Where a motor's coils leave the stator, their end turns pass close to the aluminium housing. This part keeps the two apart, at up to 700 V and 155 °C, and is later fixed by resin. Measured from the end of the stator iron, the outer end turns reach 13.2 mm out and lie within a diameter of 121.4; a second tier reaches 22.7 but stays within 103.6. There are six outer turns, with free gaps between them. The housing's bore is about 123 at its narrowest, and the stator is lowered into it with this part in place. One goes on each end: 10,000 a year.

Less than a millimetre is free on each side between copper and housing, so only a film will fit. PPSU film of 0.25 stands the voltage and the heat. A strip is cut on a steel-rule die and rolled hot into a ring of 122.3, which clears both the turns and the bore.

A butt joint would leave a slit facing the housing. The ends therefore lap by 15 degrees, about 16 mm. The second half is rolled 0.2 tighter, so that its end tucks inside the start and the outside doesn't grow. The tucked end comes in to a diameter of about 121, which would touch an end turn, so the lap has to lie in a gap between two of them.

The width is 18: it covers the outer turns and runs nearly 5 mm past them. The inner tier is far enough from the housing to need no film.

The model, in build123d:

```python
"""End turn cuff. A strip that parts the end turns from the housing. Its end tucks inside its start, so that it has no slit."""

from build123d import *

CUFF_D, CUFF_T, CUFF_W, CUFF_LAP = 122.3, 0.25, 18, 15  # its ends lap by so many degrees
CUFF_TUCK, CUFF_FLAT = 0.2, 0.3  # its second half is rolled so much tighter, after a short flat


def outline(corners, plane=Plane.XY):
    """A polygon; a corner with a third number is rounded by it."""
    area = sum(a[0] * b[1] - a[1] * b[0] for a, b in zip(corners, corners[1:] + corners[:1]))
    with BuildSketch(plane) as sketch:
        Polygon(*[c[:2] for c in corners][:: 1 if area > 0 else -1], align=None)
        for x, y, radius in (c for c in corners if len(c) == 3):
            fillet(sketch.vertices().sort_by_distance((x, y, 0))[0], radius)
    return sketch.sketch


def section(corners):
    """Half a section through the axis, from (radius, z) corners."""
    return outline(corners, Plane.XZ)


r, tight = CUFF_D / 2, CUFF_D / 2 - CUFF_TUCK
strip = lambda radius: section([(radius - CUFF_T, 0), (radius, 0), (radius, CUFF_W), (radius - CUFF_T, CUFF_W)])
with BuildPart() as cuff:
    revolve(strip(r), Axis.Z, 180)
    extrude(Rot(0, 0, 180) * strip(r), amount=CUFF_FLAT, dir=(0, -1, 0))
    revolve(Pos(-CUFF_TUCK, -CUFF_FLAT) * Rot(0, 0, 180) * strip(tight), Axis((-CUFF_TUCK, -CUFF_FLAT, 0), (0, 0, 1)), 180 + CUFF_LAP)

result = cuff.part
```
